We need the toothed ring that takes an engine's power into a drone's gearbox. The engine's pulley has 22 teeth and turns at 7,500 rpm; yours should turn at about 2,660. The belt is HTD 8M, 736 mm long and 25 mm wide, on centres 193.3 mm apart. Flanges on the engine's pulley guide it.

Your ring sits on a finished hub. Take the top face of the hub's flange as zero. A 104 mm spigot rises 13 mm above it. The flange is 128 mm across and 2.5 mm thick, with six 4.5 mm holes on a 118 mm circle, reached from below. The belt's middle runs 0.5 mm below zero.

Keep between 30 mm below and 18 mm above zero, and within 88 mm of the axis, because a second pulley turns alongside. Torque is 36 N m. Make it light. Forty a year.

The ratio of 2.82 gives 62 teeth and a tip diameter of 156.5 mm. The ring is 27 mm wide for the 25 mm belt and has no flanges, since the engine's pulley guides the belt. The cutter can therefore pass straight through.

It is 7075-T6, turned, then milled for teeth and pockets. A solid disc would be mostly dead weight, so 2.3 mm of rim is left under the grooves, and a 2.5 mm web at the top joins it to the hub. Six ribs, 8 mm wide and 13 mm high, stand on the hub's flange and stiffen the web.

A 104.06 mm bore centres the ring on the spigot. Each rib has an M4 thread over a flange hole. At 59 mm radius the torque comes to 36 / 0.059 / 6 = about 100 N per screw, which friction under the heads can carry.

CAD program (CadQuery, mm):

```python
"""Large pulley. A toothed ring under a thin web, with six ribs that stand on its hub. z = 0 is the ring's lower edge; the top face of the hub's flange, the brief's zero, is at z = 14."""

from math import cos, pi, radians, sin
import cadquery as cq

THREAD = {2: 0.4, 3: 0.5, 4: 0.7, 5: 0.8, 6: 1.0, 8: 1.25, 10: 1.5, 12: 1.75}  # metric coarse pitches
BELT_PITCH = 8
PITCH_LINE = 0.686
GROOVE_D = 5.4
GROOVE_DEPTH = 3.4
TOOTH_R = 0.8
RIB = 8
LARGE_TEETH = 62
LARGE_L = 27
LARGE_WEB = 2.5
LARGE_RIB = 13
LARGE_HUB_D = 104
LARGE_SCREWS = [(59 * cos(radians(a)), 59 * sin(radians(a))) for a in range(0, 360, 60)]


def tapped(d, depth, points, z):
    """A blind thread, with its core hole two pitches deeper."""
    place = cq.Workplane("XY", origin=(0, 0, z)).pushPoints(points)
    core = place.circle(d / 2 - THREAD[d] / 2).extrude(depth + 2 * THREAD[d])
    thread = cq.Workplane("XY", origin=(0, 0, z)).pushPoints(points).circle(d / 2).extrude(depth)
    return thread.union(core)


def pitch_radius(teeth):
    return teeth * BELT_PITCH / (2 * pi)


def tip_radius(teeth):
    return pitch_radius(teeth) - PITCH_LINE


def groove_radius(teeth):
    return tip_radius(teeth) - GROOVE_DEPTH + GROOVE_D / 2


def toothed_wheel(teeth, length):
    """A disc with round grooves that flare out over rounded tips."""
    grooves = (
        cq.Workplane("XY")
        .polarArray(groove_radius(teeth), 0, 360, teeth)
        .circle(GROOVE_D / 2)
        .extrude(length)
    )
    return (
        cq.Workplane("XY")
        .circle(tip_radius(teeth))
        .extrude(length)
        .cut(grooves)
        .edges("|Z")
        .fillet(TOOTH_R)
    )


LARGE_RIM_R = tip_radius(LARGE_TEETH) - GROOVE_DEPTH - 2.3

bore = cq.Workplane("XY").circle(LARGE_HUB_D / 2 + 0.03).extrude(LARGE_L)
recess = cq.Workplane("XY").circle(LARGE_RIM_R).extrude(LARGE_L - LARGE_RIB)

ribs = (
    cq.Workplane("XY")
    .polarArray(LARGE_HUB_D / 2, 0, 360, len(LARGE_SCREWS))
    .rect(50, RIB)
    .extrude(LARGE_L - LARGE_WEB)
)
pockets = (
    cq.Workplane("XY")
    .circle(LARGE_RIM_R)
    .circle(LARGE_HUB_D / 2 - 8)
    .extrude(LARGE_L - LARGE_WEB)
    .cut(ribs)
    .edges("|Z")
    .fillet(5.5)
)

pulley = (
    toothed_wheel(LARGE_TEETH, LARGE_L)
    .cut(bore)
    .cut(recess)
    .cut(pockets)
    .cut(tapped(4, 9, LARGE_SCREWS, LARGE_L - LARGE_RIB))
)

result = pulley
```
